Behind the wrist of a 0.82 kg walking robot hand, one piece must carry the electronics. In mm, x runs towards the fingers, y towards the thumb, z out of the back. The metal wrist wall, 7 mm thick, has its rear face at x = -6, its top at z = 7 and its lower edge at z = -19, with M3 threads in that top at x = -2, y = ±10. Mounting faces: an upright computer at x = -41, centred on z = -14, with holes 23 across by 58 high; a sensor board at x = -13, centred on z = -1, holes 20.3 across by 17.8 high; a converter at x = -30, 22 across by 17 high, centred on z = -22. A 50 g battery, 28 x 45 x 24, is centred at (-4, 3, -49.5) and changed by hand; a 10 mm strap holds it. Its leads leave the end towards the thumb at x = -10, z = -47.5 and -57.5. The hand may fall backwards onto the computer's lower end. Use is indoors, 10 a year.

Posts, deck and battery cradle point in different directions, and only ten are made a year, so I sinter the whole in PA12.

A 5 mm plate stands against the wrist wall, and a lip hooks over its top. The M3 screws go down through the lip, while the wall itself takes a push from behind at its own height. A push on the lower posts comes 24 mm below the wall's lower edge and tips the carrier about it, so the screws, 26 mm above that edge, hold back nine tenths of it: 74 N at ten times the hand's weight, which is little for two M3 screws. A blow from below, across the same posts, is harsher: it prises the lip up over the wall's front edge, 42 mm ahead of the computer but only 3 mm ahead of the screws, so 80 N pulls each screw with about 560 N. An M3 screw bears that. The lip gets 3,120 N mm at its screw holes, where its section modulus is 97 mm³: 32 MPa, two thirds of what PA12 bears.

The computer stands on four posts, 5.5 mm thick. The upper two are 30 mm long; the lower two meet the cradle's rear wall after 21 mm. In a fall the lower two take the blow. At ten times the weight each gets 40 N at 21 mm: 840 N mm on a section modulus of 16.3 mm³ is 52 MPa, more than the 48 MPa or so that PA12 bears, and the cradle's wall behind them is only 1.5 mm thick. So each lower post runs into a 3 mm web, and a 2 mm bulkhead joins the webs; they lead the blow into the plate. The upper posts stay plain.

The cradle has 1.5 mm walls and 0.5 mm of play. It is open below, so the battery drops out once the strap is undone, and a gap 12 mm wide round the cradle lets the strap pass through the plate.

The model, in CadQuery:

```python
"""Carrier. Hooks over the wrist wall; posts for the computer, a deck for the converter, a cradle for the pack."""

import cadquery as cq

FRAME_BOTTOM = -19
WRIST_FACE = -6
WRIST_TOP = 7
WRIST_SCREWS = [(-2, -10), (-2, 10)]
PLATE_THICK, PLATE_WIDTH, POST_D = 5, 30, 5.5
COMPUTER, COMPUTER_HOLES, COMPUTER_AT = (30, 65, 1.4), (23, 58), (-41, 0, -14)  # Raspberry Pi Zero outline and holes
SENSOR_HOLES = (20.3, 17.8)
SENSOR_AT = (-13, 0, -1)
CONVERTER, CONVERTER_AT = (22, 17, 1.2), (-30, 0, -22)
BATTERY, BATTERY_AT, CRADLE_WALL, CRADLE_PLAY, STRAP_WIDTH = (28, 45, 24), (-4, 3, -49.5), 1.5, 0.5, 10
WEB_THICK = 3


def block(x, y, z):
    """A box between two coordinates on each axis."""
    return cq.Workplane("XY", origin=(x[0], y[0], z[0])).box(x[1] - x[0], y[1] - y[0], z[1] - z[0], centered=False)


def pins(d, centres, start, end):
    """Round pins along x, at (y, z) centres."""
    return cq.Workplane("YZ", origin=(start, 0, 0)).pushPoints(centres).circle(d / 2).extrude(end - start)


def corners(size, at=(0, 0)):
    return [(at[0] + i * size[0] / 2, at[1] + j * size[1] / 2) for i in (-1, 1) for j in (-1, 1)]


COMPUTER_SCREWS = corners(COMPUTER_HOLES, COMPUTER_AT[1:])
SENSOR_POSTS = corners(SENSOR_HOLES, SENSOR_AT[1:])
SENSOR_SCREWS = SENSOR_POSTS[::3]


def cradle_body(y, grow=0):
    """Round the cradle's back and sides, and the pack's bare underside."""
    (x, _, z), half, rise, wall = BATTERY_AT, BATTERY[0] / 2, BATTERY[2] / 2, CRADLE_WALL + CRADLE_PLAY + grow
    body = block((x - half - wall, x + half + wall), y, (z - rise - grow, z + rise + CRADLE_WALL + grow))
    return body.edges("|Y").fillet(5 + wall)


back, (pack_x, pack_y, pack_z), half = WRIST_FACE - PLATE_THICK, BATTERY_AT, BATTERY[1] / 2 + CRADLE_PLAY
(post_y, post_z), deck = COMPUTER_SCREWS[2], CONVERTER_AT[2] - CONVERTER[1] / 2
web = [(back, FRAME_BOTTOM), (-28, deck + 3), (-28, deck - 6), (-35, post_z + 1), (-35, post_z - 2), (-20, pack_z - 6), (back, pack_z - 6)]
width = (-PLATE_WIDTH / 2, PLATE_WIDTH / 2)

plate = block((back, WRIST_FACE), width, (pack_z, COMPUTER_AT[2] + COMPUTER[1] / 2)).edges("|X").fillet(3)
notch = block((back, WRIST_FACE), (-8, 8), (WRIST_TOP + PLATE_THICK, 30)).edges("|X").fillet(2)
hook = block((back, 3), width, (WRIST_TOP, WRIST_TOP + PLATE_THICK)).edges("|Z").fillet(2)
wrist_holes = cq.Workplane("XY", origin=(0, 0, WRIST_TOP)).pushPoints(WRIST_SCREWS).circle(3.4 / 2).extrude(20 - WRIST_TOP)
carrier = plate.cut(notch).union(hook).cut(wrist_holes)

carrier = carrier.union(pins(POST_D, COMPUTER_SCREWS, COMPUTER_AT[0], back))
carrier = carrier.union(pins(5, SENSOR_POSTS, SENSOR_AT[0], back))

_, converter_y, converter_z = CONVERTER_AT
converter_deck = block(
    (CONVERTER_AT[0], back),
    (converter_y - CONVERTER[0] / 2, converter_y + CONVERTER[0] / 2),
    (converter_z - CONVERTER[1] / 2, converter_z + CONVERTER[1] / 2),
).edges("|X").fillet(1)
converter_gap = block(
    (CONVERTER_AT[0] + 1.5, back),
    width,
    (converter_z - (CONVERTER[1] - 3) / 2, converter_z + (CONVERTER[1] - 3) / 2),
)
carrier = carrier.union(converter_deck).cut(converter_gap)

for y in (-post_y, post_y):  # two webs and a bulkhead lead a fall on the computer's lower end into the plate, past the pack
    carrier = carrier.union(cq.Workplane("XZ", origin=(0, y, 0)).polyline(web).close().extrude(WEB_THICK / 2, both=True))
carrier = carrier.union(block((-26, -24), (-post_y, post_y), (post_z - 5, deck + 1)))

cradle_y = (pack_y - half - CRADLE_WALL, pack_y + half + CRADLE_WALL)
cradle = cradle_body(cradle_y).intersect(
    block(
        (pack_x - BATTERY[0], pack_x + BATTERY[0]),
        cradle_y,
        (pack_z + 6 - BATTERY[2] / 2, pack_z + 6 + BATTERY[2] / 2),
    )
)
pack = block(
    (pack_x - BATTERY[0] / 2 - CRADLE_PLAY, pack_x + BATTERY[0] / 2 + CRADLE_PLAY),
    (pack_y - half, pack_y + half),
    (pack_z - 1.5 * BATTERY[2], pack_z + BATTERY[2] / 2),
).edges("|Y").fillet(5)
carrier = carrier.union(cradle).cut(pack)

strap_y = (pack_y - STRAP_WIDTH / 2 - 1, pack_y + STRAP_WIDTH / 2 + 1)
carrier = carrier.cut(cradle_body(strap_y, 1.5).cut(cradle_body(strap_y)))  # the strap's way
lead = cq.Workplane("XZ", origin=(0, 40, 0)).center(pack_x - 6, pack_z - 9).slot2D(22 + 8, 8, 90).extrude(40 - pack_y)
carrier = carrier.cut(lead)  # the pack's lead

carrier = carrier.cut(pins(1.7, COMPUTER_SCREWS, COMPUTER_AT[0], COMPUTER_AT[0] + 10))
carrier = carrier.cut(pins(1.7, SENSOR_SCREWS, SENSOR_AT[0], WRIST_FACE))

result = carrier
```
